- Closes the open end of a long frame tube, 170 mm above the floor, so that glass splinters, oil and wash water stay out.
- Tube: steel hollow section, 80 wide × 120 high, 4 mm wall, 8 mm outside corner radius. It can be cut back to suit the closure.
- A flat cover panel lies against the closed end and, on half of the tubes, another along the outer side. A leg is welded on top of the tube, a foot plate, 50 wide, underneath and a cross tube against one side; all three end flush with the end plane, and so lie over the closure's edge too. Nothing may stand beyond the 80 × 120 outline or beyond the end plane.
- Knocks from shoes and trolleys, and a share of the leg's load, which is about 2 kN with glass on the table.
- Workshop air, 5 to 35 °C. The frame is coated after this part is on.
- 480 a year.

The closure has to be tight, and flush on its face and all round its edge, and carries little. A plastic plug's rim could be let in by cutting the tube back, but its ribs don't keep wash water out, and it would go in only after coating.

A flat plate of S235, the same steel as the tube, is welded round its edge and coated with the frame. Its outline is the tube's own, 80 × 120 with 8 mm corners, so no ledge is left to hold the panels off. It goes on after the cross tube, so that on that side its seam lies in the end plane, and before the leg and the foot plate. The seam is dressed flush all round, as these two and the panels would otherwise sit on the bead.

It is 3 mm thick: close enough to the 4 mm wall to weld without burning through, and stiff enough for a kick. Even if the leg's whole 2 kN went through it to the foot plate, that would be 2000 / (50 × 3) = 13 N/mm², against a yield point of 235. The tube is cut 3 mm short to bring the end back to its plane. Laser cutting gives the corners directly, with no hole or fold.

The model, in FreeCAD:

```python
"""Base cap. x runs along the tube and z up; the origin is in the middle of the plate, 1.5 inside the end plane and 60 above the tube's underside."""

import FreeCAD as App
import Part
from FreeCAD import Vector

BASE_TUBE = (80, 120, 4)
CAP_T = 3

size = BASE_TUBE

plate = Part.makeBox(CAP_T, size[0], size[1], Vector(-CAP_T / 2, -size[0] / 2, -size[1] / 2))
corners = [e for e in plate.Edges if abs(e.BoundBox.XLength - CAP_T) < 0.01]

result = plate.makeFillet(2 * size[2], corners)
Part.show(result)
```
